A pull rod with a coil spring keeps a crusher's swinging jaw in touch with its linkage. The spring's fixed end needs a plate to stand on, through which the rod passes. All sizes count from the rod's axis.

- Spring: 250 mm outside and 170 mm inside diameter. It pushes with up to 53 kN, of which about 6 kN comes and goes 221 times a minute.
- Two upright ribs, 20 mm thick, carry the plate from the spring's side, their middles 150 mm to left and right. They reach from 120 mm below the axis to about 112 mm above.
- The rod goes in with its eye on, 70 mm wide and 90 mm high.
- A plastic bush then centres rod and spring. Its foot, 79 x 99 mm with corners rounded to 12 mm, and 20 mm deep, sits in the plate and must not turn.
- Grit and rain reach it.
- Needed: 24 a year.

The opening decides this plate. It must pass the 70 x 90 mm eye, yet leave enough steel to carry the spring between two ribs.

A window of 80 x 100 mm gives the eye 5 mm on each side and fits the bush's foot with 0.5 mm a side. Being rectangular, it also keeps the bush from turning.

The plate is 330 mm wide, enough to reach over both ribs, and 270 mm high. Above and below the window, 170 mm of height is left. Each rib holds 26.5 kN at 150 mm, and half the spring's ring pushes back at about 67 mm. That bends the middle with 26.5 x 83 = 2.2 kN m, or 124 MPa at 25 mm thick. Only about 14 MPa of it changes with each stroke. A 15 mm plate would see 345 MPa, close to yield.

It is laser-cut from S355, since it is flat and gets welded.

The part in CadQuery (millimetres):

```python
"""Hanger seat."""

import cadquery as cq

HANGER_T = 25
HANGER_SEAT = (330, 270)
EDGE_BREAK = 0.25  # ground by hand on the cut edges of pieces that are too long to tumble


def break_edges(plate, way):
    """Breaks the cut edges of both faces that are square to way."""
    return plate.faces(f"<{way} or >{way}").edges().chamfer(EDGE_BREAK)


# the rod's eye passes through the window
window = cq.Workplane("YZ").rect(80, 100).extrude(HANGER_T).edges("|X").fillet(12)
seat = (
    cq.Workplane("YZ")
    .rect(*HANGER_SEAT)
    .extrude(HANGER_T)
    .edges("|X")
    .fillet(15)
    .cut(window)
)

result = break_edges(seat, "X")
```
